A screening robot has a soft safety edge stuck across the front of its thin plastic nose. When a shoe presses the edge with 100 N, something must back the nose so that the edge squeezes and switches. Design that backing.

Measure from the floor, the centreline and the drive axle. The nose's inner face is 286.9 mm ahead at height 30 and leans back 3° as it rises. It runs straight to 195 mm each side, then turns back with a radius of about 74. The safety edge covers heights 31 to 55 and wraps 45° round these corners. Its lead comes through at 70 mm left, height 43.

The base plate's underside is at 100, with M4 threads 268 ahead, at 30, 95 and 160 each side. Posts 15 mm across stand down from it at 128 each side, 268 ahead. Beyond 180 mm each side, castor wheels swing close behind the nose below height 55. We need 200 a year, for indoor use.

The backing hangs from the base plate and must follow a leaning, curved face, so I laser it from 2.5 mm S355MC steel, bend it and roll its ends. A flange takes six screws, and a web 360 mm long lies against the nose down to height 30. A press at height 43 bends the web by 100 N × 55 mm = 5.5 N m. If 100 mm of its length shares that, the stress is 53 MPa.

Round the corners only a strip from 58 to 94 high goes on, above the castor wheels' widest reach, to a radius of 73.5. It is the weak spot: 100 N at its tip gives about 170 MPa if the nose's own corner takes nothing. Soft sheet such as DC01 is sure to bear only 140 MPa, so a strip of it is about 30 MPa short and may stay bent. That is why I chose S355MC: it bears 355 MPa, about twice the 170. I want the strip tested all the same.

Gaps 20 mm wide in the flange clear the two posts. The lead's hole is 10 mm, wide enough for the nose's smaller hole to keep the lead off the steel. Powder coat covers the cut edges. The sheet is ordered pickled, as S355MC is hot-rolled and mill scale would flake off under the coat.

The model, in OpenSCAD:

```openscad
// Edge rail, of S355MC steel. Lies against the inside of the nose, so that a foot squeezes the safety edge and doesn't fold the nose back.

$fn = 96;
eps = 0.01;

WIDTH = 550;
DEPTH = 580;
SIDE = WIDTH / 2;
FRONT = -DEPTH / 2;
WALL = 3;
DRAFT = 3;
SKIN_OVER = 0.1;
SLOPE = tan(DRAFT);
CORNER = 80;
NOSE_Z = [30, 185];
BUMPER_Z = [31, 55];
BUMPER_WRAP = 45;
BASE_Z = 100;
BASE_T = 4;
BASE_TOP = BASE_Z + BASE_T;
SKID_AT = [128, 268];
SKID_POST = [13, 75];
EDGE_RAIL_T = 2.5;
EDGE_RAIL_HALF = 180;
EDGE_RAIL_BACK = -256;
EDGE_RAIL_SCREW_X = [30, 95, 160];
EDGE_WING_R = 73.5;
EDGE_WING_Z = [58, 94];  // the castors' wheels swing under the rail's wings
BUMPER_LEAD = [70, -248];
BUMPER_HOLE = 5;
SIDES = [1, -1];  // the robot's left, then its right

foot = [0, FRONT + WALL + SKIN_OVER, NOSE_Z[0]];
corner = SIDE - CORNER;
low = EDGE_WING_Z[0];
top = EDGE_WING_Z[1];

function polar(r, degrees) = [r * cos(degrees), r * sin(degrees)];

function arc(centre, r, from, to, steps = 24) =
    [for (k = [0:steps]) centre + polar(r, from + (to - from) * k / steps)];

// z runs up the nose's inner face
module nose_wall() {
    translate(foot) rotate([-DRAFT, 0, 0]) children();
}

// The section of the bent sheet, with its web upright and an inside radius of EDGE_RAIL_T
module folded() {
    t = EDGE_RAIL_T;
    rise = BASE_Z - foot[2];
    bend = [0, rise / cos(DRAFT)];
    back = bend + polar(EDGE_RAIL_BACK - foot[1] - rise * SLOPE, DRAFT);
    centre = [2 * t, bend[1] - 2 * t * tan((90 - DRAFT) / 2)];
    polygon(concat(
        [[0, 0]],
        arc(centre, 2 * t, 180, 90 + DRAFT),
        [back, back + polar(t, DRAFT - 90)],
        arc(centre, t, 90 + DRAFT, 180),
        [[t, 0]]
    ));
}

module wing() {
    centre = [corner, EDGE_WING_R];
    translate([0, 0, low - foot[2]])
        linear_extrude(top - low)
            polygon(concat(
                [[0, 0]],
                arc(centre, EDGE_WING_R, -90, BUMPER_WRAP - 90),
                arc(centre, EDGE_WING_R - EDGE_RAIL_T, BUMPER_WRAP - 90, -90),
                [[0, EDGE_RAIL_T]]
            ));
}

difference() {
    nose_wall() difference() {
        union() {
            rotate([90, 0, 90])
                linear_extrude(2 * EDGE_RAIL_HALF, center = true) folded();
            wing();
            mirror([1, 0, 0]) wing();
        }

        // for the post
        for (s = SIDES)
            translate([s * SKID_AT[0] - (SKID_POST[0] + 7) / 2, -DEPTH / 2, top - foot[2]])
                cube([SKID_POST[0] + 7, DEPTH, BASE_TOP - top]);

        // the nose's smaller hole keeps the lead off the steel
        translate([BUMPER_LEAD[0], -eps, (BUMPER_Z[0] + BUMPER_Z[1]) / 2 - foot[2]])
            rotate([-90, 0, 0])
                cylinder(r = BUMPER_HOLE, h = EDGE_RAIL_T + 2 * eps);
    }

    // edge rail screws
    for (s = SIDES, x = EDGE_RAIL_SCREW_X)
        translate([s * x, -SKID_AT[1], BASE_Z - EDGE_RAIL_T - eps])
            cylinder(d = 4.5, h = EDGE_RAIL_T + 2 * eps);
}
```
